- Lid of a robot's slide-in battery box; it comes off whenever the packs are charged.
- Datum: middle of the box's rim. The flange is 308 x 422 mm and 8 mm thick.
- M5 threads in the flange: x ±146 at y ±37, ±111, ±185; y ±206 at x ±36, ±108.
- A 2 mm sealing cord lies in the flange along x ±138.5, y ±200.5.
- The long edges, flange and lid together, slide in guides 14.4 mm high.
- Inside, a fuse near the middle ends 3.5 mm below the rim.
- Load: 1 m of water, 10 kPa; foam pads push up with 240 N in all.
- 60 a year.

Thickness is the real choice, and two neighbours bracket it.

Under 1 m of water, a plate held at its edges over 277 x 401 mm sags 0.08 x 0.01 x 277^4 / (70,000 x 3^3) = 2.5 mm if it is 3 mm thick. The fuse lies 3.5 mm down. By the same sum a 2 mm sheet sags 3.4 times as far. Above, the guides leave 14.4 - 8 = 6.4 mm for lid and screw heads. With M5 button heads, 2.75 mm high, 3 mm fits, and 4 mm would jam.

So it is a flat 3 mm sheet of 5052-H32, which stands up to weather, laser-cut and painted. Stress under the water is about 40 MPa.

Twenty clearance holes of 5.5 mm follow the flange's threads, at most 74 mm apart, and keep the lid down on the cord all round. The corners are rounded to 10 mm.

The model, in CadQuery:

```python
"""Battery lid."""

import cadquery as cq

CLEAR = {3: 3.4, 4: 4.5, 5: 5.5, 6: 6.6, 8: 9, 10: 11, 12: 13.5}


def grid(xs, ys):
    return [(x, y) for x in xs for y in ys]


BOX_W = 280
BOX_L = 404
BOX_FLANGE = 14
BOX_END_FLANGE = 9
LID_SCREWS = [*grid((-146, 146), range(-185, 186, 74)), *grid(range(-108, 109, 72), (-206, 206))]

result = (
    cq.Workplane("XY")
    .rect(BOX_W + 2 * BOX_FLANGE, BOX_L + 2 * BOX_END_FLANGE)
    .extrude(3)
    .edges("|Z")
    .fillet(10)
    .faces(">Z")
    .workplane(origin=(0, 0, 0))
    .pushPoints(LID_SCREWS)
    .hole(CLEAR[5])
)
```
